Design the lower part of the core for a 180 VA, 50/60 Hz control transformer: a finished coil slides down over its centre leg, then a separate yoke, 96 mm wide, 16 mm high and 45 mm deep, closes the top and carries the earth connection. Heights count from the flat steel seat below, 87 mm wide and 58 mm deep: the bobbin's tube spans 16 to 63.8 mm, its bore narrowing to 32.4 x 45.6 mm at mid-height, with room at the top for a 0.4 mm wedge before and behind the leg; the coil is 62.8 mm wide plus 0.25 mm of film each side, and the yoke starts at 64 mm, its ends recessed by 0.5 mm there, fading out 2.5 mm up. The core must carry the flux for 0.44 V a turn at 50 Hz and earth the seat, in dry air up to 40 °C, at 20,000 a year.

Alternating flux would drive large eddy currents in solid steel, so the core is a 45 mm stack of stamped 0.5 mm M400-50A sheets, all of one E outline.

The 32 mm tongue clears the bore by about 0.2 mm a side. Flux density is 0.44 / (4.44 x 50 x 0.00144 x 0.97) = 1.42 T. The flux divides at the tongue's foot, so the back and outer legs need only half its width, 16 mm.

The windows are 16 x 48 mm, which leaves about 0.35 mm beside the coil and film on each side. Two E sheets tip to tip also yield two 96 x 16 mm yoke sheets from their windows, so little strip is wasted.

All three legs end level, so the coil slides on without interleaving sheets. The price is three butted joints and more no-load current.

TIG seams hold the sheets, in side grooves 0.5 mm deep: one pair low down, the other shared with the yoke, which carries the earth. Seams under the 4.5 mm overhang at each side earth the seat. Two 5.5 mm holes sit in the lower corners.

The model, in FreeCAD:

```python
"""E pack."""

import FreeCAD as App
import Part
from FreeCAD import Vector

CORE_W = 96
STACK = 45
LEG, TONGUE, WINDOW_H = CORE_W / 6, CORE_W / 3, CORE_W / 2
CORE_HOLE, CORE_CORNER, SEAM_W, SEAM_DEPTH = 5.5, 2.5, 5, 0.5


def cut_seam_and_holes(*seams):
    """The shallow grooves in which the packs are welded, and two corner holes."""
    radius = SEAM_W**2 / (8 * SEAM_DEPTH) + SEAM_DEPTH / 2
    along = Vector(0, 1, 0)
    right = [
        Part.makeCylinder(radius, STACK, Vector(CORE_W / 2 + radius - SEAM_DEPTH, -STACK / 2, z), along)
        for z in seams
    ]
    right.append(
        Part.makeCylinder(CORE_HOLE / 2, STACK, Vector((CORE_W - LEG) / 2, -STACK / 2, LEG / 2), along)
    )
    return right + [c.mirror(Vector(0, 0, 0), Vector(1, 0, 0)) for c in right]


pack = Part.makeBox(CORE_W, STACK, LEG + WINDOW_H, Vector(-CORE_W / 2, -STACK / 2, 0))
corners = [
    e for e in pack.Edges
    if abs(e.CenterOfMass.z) < 0.01 and abs(abs(e.CenterOfMass.x) - CORE_W / 2) < 0.01
]
pack = pack.makeFillet(CORE_CORNER, corners)

windows = [
    Part.makeBox(LEG, STACK, WINDOW_H, Vector(x - LEG / 2, -STACK / 2, LEG))
    for x in (-(TONGUE + LEG) / 2, (TONGUE + LEG) / 2)
]
pack = pack.cut(windows + cut_seam_and_holes(SEAM_W / 2, LEG + WINDOW_H))

result = pack
Part.show(result)
```
